- Holds a motor's encoder board over a magnet that spins on the shaft's end, and keeps dust from the sensor.
- Datum: rear face of a steel shield 2.28 mm thick, distances rearward from it.
- Shield: central hole of 33 mm, in which a retaining ring turns, reaching radius 13.6. A sealed ball bearing closes the hole from ahead. M3 screws can pass at radius 24.6, at 60°, 180° and 300°, into threads ahead of it. Heads 5.6 across and 2.4 high stand at 0°, 120° and 240° on that radius.
- Magnet: its face turns at 12.0, in a holder 16 across.
- Board: 56.6 across, 1.6 thick, with screw holes to match and two 1.6 holes at radius 19.6, at 0° and 120°. Its sensor stands about 1.5 toward the magnet and wants about 1 mm of air.
- A cover leaves 29 mm of radius.
- Around 100 °C. We need 10,000 a year.

The sensor's air gap sets the height: 12.0 for the magnet, 1 for air and 1.5 for the chip put the board at 14.5 mm. One moulding in glass-filled PBT gives that height, the centring and the dust wall together, and stands the heat.

A spigot 32.8 mm across and 1.2 mm deep centres it in the shield's hole with 0.1 mm all round. The spigot's inside radius of 14.9 mm clears the turning ring by 1.3 mm.

The cup is 41 mm across with a 1.8 mm wall, and passes inside the three screw heads. The board closes it like a lid, so the parts that face the magnet sit in a closed space.

Three posts, 7 mm across and joined to the cup by short ribs, take the screws straight down to the shield, so the board is clamped on solid columns. Two 1.4 mm pegs on the cup's rim enter the board's small holes and place the sensor before the screws are tightened.

CAD program (CadQuery, mm):

```python
"""Encoder carrier. A cup that centres in the shield, keeps dust from the sensor and carries the board on three posts."""

import math
import cadquery as cq

CLEAR = {3: 3.4, 4: 4.5}
BOARD_T = 1.6
LUG_R = 24.6
LUG_D = 7
SHIELD_HOLE = 33
POST_ANGLES = (60, 180, 300)
CARRIER_H = 14.5
CARRIER_D = 41
CARRIER_WALL = 1.8
CARRIER_PEGS = (0, 120)
CARRIER_PEG_R = 19.6
CARRIER_PEG_D = 1.4


def polar(r, angle):
    return r * math.cos(math.radians(angle)), r * math.sin(math.radians(angle))


def round_about(r, angles):
    return [polar(r, a) for a in angles]


def half_section(points):
    """A turned outline from its (radius, z) corners."""
    return cq.Workplane("XZ").polyline(points).close()


outside, spigot = CARRIER_D / 2, SHIELD_HOLE / 2 - 0.1
carrier = half_section([(spigot - 1.5, -1.2), (spigot, -1.2), (spigot, 0), (outside + 0.2, 0), (outside, CARRIER_H), (outside - CARRIER_WALL, CARRIER_H),
                        (outside - CARRIER_WALL - 0.2, CARRIER_WALL + 0.8), (outside - CARRIER_WALL - 1, CARRIER_WALL), (spigot - 1.5, CARRIER_WALL), (spigot - 1.6, 0)]).revolve(360, (0, 0), (0, 1))

# a round post with a 2 mm web that runs into the cup wall
neck = LUG_R - math.sqrt((LUG_D / 2) ** 2 - 1)
post = (
    cq.Workplane("XY")
    .moveTo(outside - 1, -1)
    .lineTo(neck, -1)
    .threePointArc((LUG_R + LUG_D / 2, 0), (neck, 1))
    .lineTo(outside - 1, 1)
    .close()
    .extrude(CARRIER_H, taper=0.8)
)
for angle in POST_ANGLES:
    carrier = carrier.union(post.rotate((0, 0, 0), (0, 0, 1), angle))

pilot = cq.Solid.makeCone(CLEAR[3] / 2 - 0.1, CLEAR[3] / 2 + 0.05, CARRIER_H)
for x, y in round_about(LUG_R, POST_ANGLES):
    carrier = carrier.cut(cq.Workplane(obj=pilot.translate(cq.Vector(x, y, 0))))

pegs = (
    cq.Workplane("XY", origin=(0, 0, CARRIER_H))
    .pushPoints(round_about(CARRIER_PEG_R, CARRIER_PEGS))
    .circle(CARRIER_PEG_D / 2)
    .extrude(BOARD_T)
)
carrier = carrier.union(pegs)

result = carrier
```
